In each pole of a 230 V breaker, a trip lever props the latch that keeps the contacts closed; turned anticlockwise, it lets them open.

Datum: axis of the 2 mm pivot pin, breaker off. x runs along the pin from mid-pole; angles run anticlockwise from rearward.

- Contact carrier: same pin, x -2.2 to 4.3. Closing turns carrier and lever 22° clockwise together.
- Latch: x -4.9 to -3.7, pivot at 9.8 mm/160°, nose 7 mm long pointing to 292°.
- Tie rod: 1 mm, at 5 mm/-15°, pulls up and rearward; otherwise stationary.
- Striker, when on: rises from 7.2 mm below, 9.5 mm behind the axis. After unlatching, the lever must knock open the moving contact (pin at 11.1 mm/27°, x ±0.95).
- Next lever: 18 mm along x, joined by a 1.8 mm square key at 6.2 mm/250°. A link pushes there, x 10.7 to 12.6, estimated 23 N.
- Return spring; red "on" flag.
- 1,000,000 a year.

Four things trip this lever, at different places along its pin, so most of the shape is about taking those pushes without cocking. Hub and ear straddle the carrier and span 11.65 mm. With 0.15 mm of bore play that allows 0.7° of tilt; the 3.9 mm hub alone would allow 2.2°.

The catch overlaps the latch by 0.8 mm, 7 mm from the axis, so it lets go after 0.8/7 rad, about 6.5°. The latch's push passes within 0.5 mm of the axis and hardly turns the lever. The hammer meets the contact after 12°, once the latch is free.

The tie rod runs in a curved slot 1.3 mm wide, because the lever turns with the carrier while the rod stays. The 3.6 mm sleeve has a square socket at each end for the coupling key.

Glass-filled, flame-retardant PBT insulates and is stiff. It is injection moulded, with one slide for the gap between plate and ear.

The part in OpenSCAD (millimetres):

```openscad
// Trip lever. Its catch holds the latch; striker, tie rod and cross pin each turn it away. Turned on by the striker, its hammer knocks the contact open.
// Its red flag follows the carrier's green one into the window

$fn = 96;
eps = 0.01;

PITCH = 18;
DRAFT = 0.6;
HALF = PITCH / 2;
HANDLE = [-58, 47];
SWING = 78;
WINDOW_HALF = 5.5;
FLAG_WINDOW = [-5.1, -1.8, 65.6, 67.8];  // x and z in the pole
PIVOT = [-46.5, 64];
PIN_D = 2;
HUB_D = 4.4;
CRANK_R = 4.3;
CRANK_OFF = 143;
LATCH_R = 9.8;
LATCH_AT = 160;
LATCH_WAY = 292;
LATCH_EYE = 3.6;
LATCH_L = 7;
LATCH_BITE = 0.8;
LATCH_PLAY = 0.3;
EYE_SKEW = 4;
LEVER_X = [-5.2, -2.4];
PLATE_X = [2.3, 4.3];
LEVER_HUB = -6.3;
EAR_X = [PLATE_X[1] + 0.15, WINDOW_HALF - 0.15];  // the trip lever bears on its pin at both sides of the carrier
EAR_W = 3.2;
CROSS_R = 6.2;
CROSS_AT = 250;
SLEEVE_D = 3.6;
CROSS_W = 1.8;
CROSS_L = 12;
TRIP = 10;
HAMMER = 12;
LEVER_PEG = [5.5, 2, 295];  // radius, diameter and angle of the peg for its spring
ROD_D = 1;
ROD_R = 5;
ROD_ANGLE = -15;
RED_R = [11.2, 12.05];
RED_AT = [180, 213];
CONTACT_T = 1.9;
CONTACT_PIN = [9.9, 5.1];
STRIKER_TOP = 56.8;

function polar(centre, r, angle) = centre + r * [cos(angle), sin(angle)];

function bearing(a, b) = atan2(b[1] - a[1], b[0] - a[0]);

function dist(a, b) = norm(b - a);

// Points given along and across a line that leaves origin at an angle.
function framed(origin, angle, points) =
    [for (p = points) polar(polar(origin, p[0], angle), p[1], angle + 90)];

// The angle of a triangle between its sides a and b.
function corner(a, b, opposite) = acos((a * a + b * b - opposite * opposite) / (2 * a * b));

function meet(a, ra, b, rb, side) =
    polar(a, ra, bearing(a, b) + side * corner(ra, dist(a, b), rb));

O = [0, 0];
CRANK = polar(HANDLE, CRANK_R, CRANK_OFF);
CRANK_ON = polar(HANDLE, CRANK_R, CRANK_OFF - SWING);
LATCH_PIN = polar(PIVOT, LATCH_R, LATCH_AT);
LINK_END = polar(LATCH_PIN, LATCH_EYE, LATCH_WAY + EYE_SKEW);
LINK_L = dist(CRANK, LINK_END);

function turn(centre, reach) =
    bearing(PIVOT, LINK_END) - bearing(PIVOT, meet(PIVOT, dist(PIVOT, LINK_END), centre, reach, -1));

CLOSE = turn(CRANK_ON, LINK_L);
DEAD_CENTRE = turn(HANDLE, CRANK_R + LINK_L);

module discs(d, centres) {
    for (c = centres) translate(c) circle(d = d);
}

module oblong(a, b, w) {
    hull() discs(w, [a, b]);
}

// Extrudes a profile, drawn in y and z, from start to end along x.
module pad(start, end) {
    translate([start, 0, 0]) rotate([90, 0, 90]) linear_extrude(end - start) children();
}

// A sector of the position indicator about the pivot.
module flag(start, end, inside, outside) {
    difference() {
        intersection() {
            polygon([O, polar(O, 20, start), polar(O, 20, end)]);
            circle(outside);
        }
        circle(inside);
    }
}

edge = LATCH_L - LATCH_BITE;
cross = polar(O, CROSS_R, CROSS_AT);
catch = framed(polar(O, LATCH_R, LATCH_AT), LATCH_WAY,
               [[edge, 7], [edge, LATCH_PLAY], [LATCH_L, LATCH_PLAY], [LATCH_L, -2.6], [LATCH_L + 1.6, -2.6]]);
heel = STRIKER_TOP + 0.2 - PIVOT[1];
hammer = framed(O, bearing(O, CONTACT_PIN) - HAMMER, [[11.6, -3], [10.2, -3]]);
paddle = concat(framed(O, CLOSE, [[7.4, heel + 1.5], [7.4, heel], [11.6, heel], [11.6, heel + 1.5]]), hammer);
way = [ROD_ANGLE - TRIP, ROD_ANGLE + DEAD_CENTRE];
ends = [for (a = way) polar(O, ROD_R, a)];
key = (CROSS_W + 0.15) / 2;

module peg() {
    discs(LEVER_PEG[1], [polar(O, LEVER_PEG[0], LEVER_PEG[2])]);
}

module red() {
    flag(RED_AT[0], RED_AT[1], RED_R[0], RED_R[1]);
}

module body() {
    polygon(concat(catch, [cross, [2.3, -4.6]],
                   [for (i = [1 : len(paddle) - 1]) paddle[i]],
                   [[6.6, 1], [1, 1.8]]));
    discs(HUB_D, [O, cross]);
    discs(3.6, [ends[1]]);
    peg();
    red();
    flag(RED_AT[1] - 7, RED_AT[1], 9.5, RED_R[1]);
}

module striker_paddle() {
    top = CONTACT_T / 2 - 0.1;
    hull() {
        pad(LEVER_X[1] - eps, LEVER_X[1]) polygon(paddle);
        pad(top - eps, top) offset(delta = -(top - LEVER_X[1]) * tan(DRAFT)) polygon(paddle);
    }
}

module sleeve() {
    start = LEVER_X[1] - eps;
    end = LEVER_X[0] + PITCH - 0.2;  // reaches the next pole, or the module
    true_at = HALF + 2;
    translate([start, cross[0], cross[1]]) rotate([90, 0, 90])
        cylinder(h = end - start,
                 r1 = SLEEVE_D / 2 + (true_at - start) * tan(DRAFT),
                 r2 = SLEEVE_D / 2 + (true_at - end) * tan(DRAFT));
}

module slot() {
    w = ROD_D + 0.3;
    flag(way[0], way[1], ROD_R - w / 2, ROD_R + w / 2);
    discs(w, ends);
}

module key_hole() {
    translate(cross) offset(r = 0.2) square(2 * (key - 0.2), center = true);
}

difference() {
    union() {
        pad(LEVER_X[0], LEVER_X[1]) body();
        striker_paddle();
        pad(LEVER_X[1] - eps, FLAG_WINDOW[1] + 0.6) red();
        pad(-6.6, LEVER_X[0] + eps) peg();
        sleeve();
        // keeps a push on the sleeve from cocking the lever
        pad(EAR_X[0], EAR_X[1]) {
            oblong(O, cross, EAR_W);
            discs(HUB_D, [O]);
        }
        pad(LEVER_HUB, LEVER_X[0] + eps) discs(HUB_D - 0.2, [O]);  // carries the spring
    }
    pad(-HALF, HALF) {
        discs(PIN_D + 0.15, [O]);
        slot();
    }
    pad(LEVER_X[0] - eps, LEVER_X[0] + CROSS_L / 2) key_hole();
    pad(LEVER_X[0] + PITCH - CROSS_L / 2, LEVER_X[0] + PITCH) key_hole();
}
```
